Under a robot's forearm a turning spline nut sticks out, and this part must cover it and take the blow when the tool shaft overruns upward. The datum is the seat under the forearm, a recess Ø65.4 and 3 mm deep with three M3 threads on Ø58. The nut's fixed ring, Ø48, reaches 6 mm below that seat, and its turning tail, Ø35, reaches 32 mm below. A 20 mm shaft passes through and carries a urethane bumper of Ø27, 4 thick, which strikes from below: 6.7 kg at 1.1 m/s, with 330 N of drive behind it. The lift's turning nut, pulleys, belt and motor must stop with the shaft, and through its 20 mm lead they count as about 17 kg more. The shaft has 19 mm of overrun before the bumper meets a cup that reaches 36 mm below the seat. Hands come near it when grippers are changed. Make 1,000 a year.

The blow comes from below and must reach the forearm without touching the turning nut. A cup with a flange does that: it is pushed up against its seat, so the three M3 screws only carry its weight. All its faces are round, so I turn it from 6061 bar and paint its outside. The socket has only 0.05 round the fixed ring, so it stays bare, as does the face that meets the seat.

The flange is Ø65 and 3 thick, flush with the forearm. A socket of Ø48.1, 6.5 deep, clears the fixed ring's end by 0.5. Below it the bore is Ø38, which leaves 1.5 round the turning tail, and the floor lies 1 below the tail's end.

The floor is 5 thick with a 22 mm hole, so the Ø27 bumper lands on metal all round. A floor of 3 would be too thin for the blow, which is ½ × 24 × 1.1² = 14.5 J. As a plate held at Ø38 the floor sees a stress of about 0.325 F/t², and 6061-T6 yields at 276 MPa, so at 3 thick it would bear 7.6 kN. To stay under that the bumper would have to give 2 × 14.5 / 7.6 = 3.8 of its 4 mm, which it can't. At 5 thick it bears 21 kN, for which an even spring need give only 1.4 mm. The wall takes the same bending where it holds the floor's edge, and one of 2.5 would yield at 5.3 kN, so the wall is 5 thick too. The floor's extra 2 mm lie below, where the overrun has room for them, so the cup reaches 38 below its seat. But urethane starts soft and stiffens steeply, and a ring 4 thick is only 1 cm³ of it, too little for 14.5 J. So I ask the shaft's designer for a bumper 10 thick, which with the deeper floor leaves 11 of the 19 mm of overrun. Before the robot runs, one such bumper must be squeezed in a press, to see that it takes up 16.5 J at no more than half the floor's 21 kN: the blow's 14.5, and 2 from the drive, which pushes on with 330 N over some 6 mm of give. The model below doesn't include the bumper. Walls are about 2 round the ring and 5 below it, and the outside steps from Ø52 to Ø48 to follow the bore. The outer edges are chamfered for the hands that reach in there.

CAD program (build123d, mm):

```python
"""Nut cup."""

import math
from build123d import *

def sin(angle):
    return math.sin(math.radians(angle))


def cos(angle):
    return math.cos(math.radians(angle))


def bolt_circle(count, diameter, start=0, x=0):
    return [(x + diameter / 2 * cos(start + k * 360 / count), diameter / 2 * sin(start + k * 360 / count)) for k in range(count)]


LEAD_IN = 0.5
EDGE_BREAK = 0.4  # chamfer of the cut edges that a hand meets
CLEARANCE = {3: 3.4, 4: 4.5, 5: 5.5, 8: 9}
KEEL_Z = 224
NUT_RING = 48
NUT_RING_LONG = 21
NUT_FLANGE_THICK = 6
SPLINE_SEAT = 236
CUP_D, CUP_BOTTOM, CUP_FLANGE, CUP_FLANGE_THICK, CUP_SCREWS, CUP_CIRCLE = 48, 189, 65, 3, 3, 58
PULLEY_BORE = 22
DOWN = (Align.CENTER, Align.CENTER, Align.MAX)
CUT = Mode.SUBTRACT


def chamfered(corners):
    """Corners (diameter, z) or (diameter, z, chamfer) as points (radius, z)."""
    points = []
    for k, corner in enumerate(corners):
        here = Vector(corner[0] / 2, corner[1])
        if len(corner) == 2:
            points.append(here)
        else:
            points += [here + (Vector(c[0] / 2, c[1]) - here).normalized() * corner[2] for c in (corners[k - 1], corners[(k + 1) % len(corners)])]
    return [(round(p.X, 4), round(p.Y, 4)) for p in points]


def half_section(corners):
    with BuildSketch(Plane.XZ, mode=Mode.PRIVATE) as section:
        with BuildLine():
            Polyline(*chamfered(corners), close=True)
        make_face()
    return section.sketch


CUP_HOLES = bolt_circle(CUP_SCREWS, CUP_CIRCLE, 30)
CUP_SEAT = KEEL_Z + CUP_FLANGE_THICK
CUP_HIGH, CUP_WALL = CUP_SEAT - CUP_BOTTOM, 5  # the floor, which takes the bumper's blow, is as thick as the wall that holds it
CUP_SOCKET = CUP_SEAT - (SPLINE_SEAT + NUT_FLANGE_THICK - NUT_RING_LONG) + 0.5
NUT_CUP = [(PULLEY_BORE, -CUP_HIGH, EDGE_BREAK), (CUP_D, -CUP_HIGH, 1), (CUP_D, -CUP_SOCKET - CUP_WALL), (NUT_RING + 4, -CUP_SOCKET - CUP_WALL, LEAD_IN), (NUT_RING + 4, -CUP_FLANGE_THICK),
           (CUP_FLANGE, -CUP_FLANGE_THICK, EDGE_BREAK), (CUP_FLANGE, 0, LEAD_IN), (NUT_RING + 0.1, 0, LEAD_IN), (NUT_RING + 0.1, -CUP_SOCKET), (CUP_D - 2 * CUP_WALL, -CUP_SOCKET),
           (CUP_D - 2 * CUP_WALL, CUP_WALL - CUP_HIGH), (PULLEY_BORE, CUP_WALL - CUP_HIGH)]

with BuildPart() as cup:
    revolve(half_section(NUT_CUP), Axis.Z)
    with Locations(*CUP_HOLES):
        Cylinder(CLEARANCE[3] / 2, CUP_FLANGE_THICK, align=DOWN, mode=CUT)

result = cup.part
```
